This lid shuts a toy's flywheel motor and carries one end of its three shafts. The datum is the drive axle, with x along it, u rearward and v up. The case's mouth is at x 10.8, its outline 9.8 mm round each shaft. The 2 mm drive axle passes through at 0, 0, and its gear ends at x 8.4. The 1.5 mm flywheel shaft at u −11, v 0 ends at x 12.2 and turns at 15,600 rpm when the toy rolls at 1 m/s. A fixed 1.5 mm pin at u −5.9, v 8 ends at x 13.1, and a rod's strap sweeps 6.4 mm round it up to x 10.45. Three 1.8 mm studs stand at (11.4, −2), (−15.9, 13.8) and (−22.4, −2). A 4 mm wide hook at u −5.7 must catch the lid 3.75 mm above the axle, with its barb reaching in to x 12.05. Annual quantity 300,000; greased for life with a plastic-safe silicone grease.

The three shaft holes must keep their distances, so they are moulded together by pins in one mould half. Impact polystyrene shrinks little and serves as the bearing material with silicone grease; a mineral-oil grease could crack it.

The plate is 1.1 mm thick and follows the case, with three ears for the studs. Their holes are 1.92 mm, and the studs are staked over the outer face.

Thin plate alone would give the shafts too short a bearing, so bosses reach both ways. The flywheel's blind hole is 1.62 mm across and 3.8 mm deep, and the axle's 2.16 mm hole is 3.2 mm long. The inner bosses start at x 8.7, which leaves 0.3 mm of end play at the axle's gear. At about 4 mm across they also stay over 1 mm clear of the rod's strap.

On the outer face a ramp rises to a square ledge 1.1 mm deep, and the hook snaps over it.

The model, in FreeCAD:

```python
"""Motor lid. Z here is the brief's x, along the drive axle; X is its u and Y its v."""

import math
import FreeCAD as App
import Part
from FreeCAD import Vector

DRAFT = 1
AXLE_D = 2
AXLE_PLAY = 0.16
SHAFT_D = 1.5
SHAFT_PLAY = 0.12
END_PLAY = 0.3
DRIVE_Y = 12.7
TYRE_D = 24
MODULE = 0.4
CLOSER = 0.1  # the shafts stand this much closer than the pitch circles, because the load parts them by their play
AXLE_TEETH = 40
AXLE_GEAR_X = 2.4
AXLE_GEAR_W = 3.2
STEP_TEETH = 40
STEP_PINION_TEETH = 10
PINION_TEETH = 8
FLYWHEEL_AHEAD = 11
LID_X = 10.8
CASE_T = 1.1
CASE_R = 8.7
SOCKET_D = 3.6
SOCKET_FLOOR = 0.9
JOURNAL_L = 3.8
GEAR_PIN_SEAT = 2.6
CASE_EAR_D = 4.6
CASE_EAR_OUT = 1.8
CASE_PIN_D = 1.8
CASE_PIN_PLAY = 0.12
TAKE_OFF_ROOT_D = 4
TAKE_OFF_W = 2.8
HOOK_Y = 7
HOOK_Z = 15.6
HOOK_W = 4
LEDGE = 1.1
LEDGE_RAMP = 2
DRIVE_Z = TYRE_D / 2
FIRST_STAGE = MODULE * (AXLE_TEETH + STEP_PINION_TEETH) / 2 - CLOSER
SECOND_STAGE = MODULE * (STEP_TEETH + PINION_TEETH) / 2 - CLOSER
STEP_BACK = (FIRST_STAGE**2 - SECOND_STAGE**2 + FLYWHEEL_AHEAD**2) / (2 * FLYWHEEL_AHEAD)
AXLE_AT = Vector(0, 0, 0)
STEP_AT = Vector(-STEP_BACK, math.sqrt(FIRST_STAGE**2 - STEP_BACK**2), 0)
FLY_AT = Vector(-FLYWHEEL_AHEAD, 0, 0)
Z = Vector(0, 0, 1)
# the x axis of each ear points back at its shaft, which keeps the ear's seam inside the case
CASE_EARS = [App.Placement(at, App.Rotation(Z, way + 180))
             * App.Placement(Vector(-(CASE_R + CASE_T + CASE_EAR_OUT), 0, 0), App.Rotation())
             for at, way in ((AXLE_AT, -10), (STEP_AT, 150), (FLY_AT, 190))]
LID_FACE = AXLE_GEAR_X + AXLE_GEAR_W + TAKE_OFF_W + END_PLAY
LEAD = 0.2


def motor_outline(radius):
    """The motor's case seen from the side: three lobes round the three shafts."""
    shafts = [AXLE_AT, STEP_AT, FLY_AT]
    following = shafts[1:] + shafts[:1]
    outward = [(b - a).cross(Z).normalize() * radius for a, b in zip(shafts, following)]
    edges = []
    for i, at in enumerate(shafts):
        before, after = outward[i - 1], outward[i]
        middle = (before + after).normalize() * radius
        edges.append(Part.Arc(at + before, at + middle, at + after).toShape())
        edges.append(Part.LineSegment(at + after, following[i] + after).toShape())
    return Part.Face(Part.Wire(edges))


def bore(d, low, high):
    """A through hole with a lead-in at each end."""
    far_lead = Part.makeCone(d / 2, d / 2 + LEAD, LEAD, Vector(0, 0, high - LEAD))
    return blind_bore(d, low, high - LEAD, AXLE_AT).fuse(far_lead)


def blind_bore(d, mouth, floor, at):
    """A hole with a lead-in, whose floor stops its shaft."""
    lead_in = Part.makeCone(d / 2 + LEAD, d / 2, LEAD, at + Vector(0, 0, mouth))
    return lead_in.fuse(Part.makeCylinder(d / 2, floor - mouth - LEAD, at + Vector(0, 0, mouth + LEAD)))


def case_plate(radius):
    """The case's outline with its three ears, as thick as the lid."""
    plate = motor_outline(radius).extrude(Vector(0, 0, CASE_T))
    ears = []
    for place in CASE_EARS:
        ear = Part.makeCylinder(CASE_EAR_D / 2, CASE_T)
        ear.Placement = place
        ears.append(ear)
    return plate.multiFuse(ears).removeSplitter().translated(Vector(0, 0, LID_X))


def cone(at, d, start, end):
    """A drafted boss on the motor's axis `at`, d across at its end."""
    height = abs(end - start)
    root = d / 2 + height * math.tan(math.radians(DRAFT))
    return Part.makeCone(root, d / 2, height, at + Vector(0, 0, start), Vector(0, 0, end - start))


def ledge(face, way):
    """A ramp with a square top on one side of the motor, for a hook of the base plate."""
    top = HOOK_Z - DRIVE_Z
    points = [Vector(HOOK_Y - DRIVE_Y - HOOK_W / 2, z, face + way * out)
              for z, out in ((top, 0), (top, LEDGE), (top - 0.5, LEDGE), (top - 0.5 - LEDGE_RAMP, 0))]
    section = Part.Face(Part.makePolygon(points + points[:1]))
    return section.extrude(Vector(HOOK_W, 0, 0))


def make_motor_lid():
    top = LID_X + CASE_T
    sockets = ((FLY_AT, LID_FACE, JOURNAL_L), (STEP_AT, LID_X, GEAR_PIN_SEAT))
    bosses = [cone(AXLE_AT, TAKE_OFF_ROOT_D, LID_X, LID_FACE), cone(FLY_AT, SOCKET_D, LID_X, LID_FACE), ledge(top, 1)]
    bosses += [cone(at, SOCKET_D, top, mouth + depth + SOCKET_FLOOR) for at, mouth, depth in sockets]
    part = case_plate(CASE_R + CASE_T).multiFuse(bosses).removeSplitter()
    holes = [blind_bore(SHAFT_D + SHAFT_PLAY, mouth, mouth + depth, at) for at, mouth, depth in sockets]
    holes.append(bore(AXLE_D + AXLE_PLAY, LID_FACE, top))
    holes += [blind_bore(CASE_PIN_D + CASE_PIN_PLAY, LID_X, top, place.Base) for place in CASE_EARS]
    for hole in holes:
        part = part.cut(hole)
    return part


result = make_motor_lid()
Part.show(result)
```
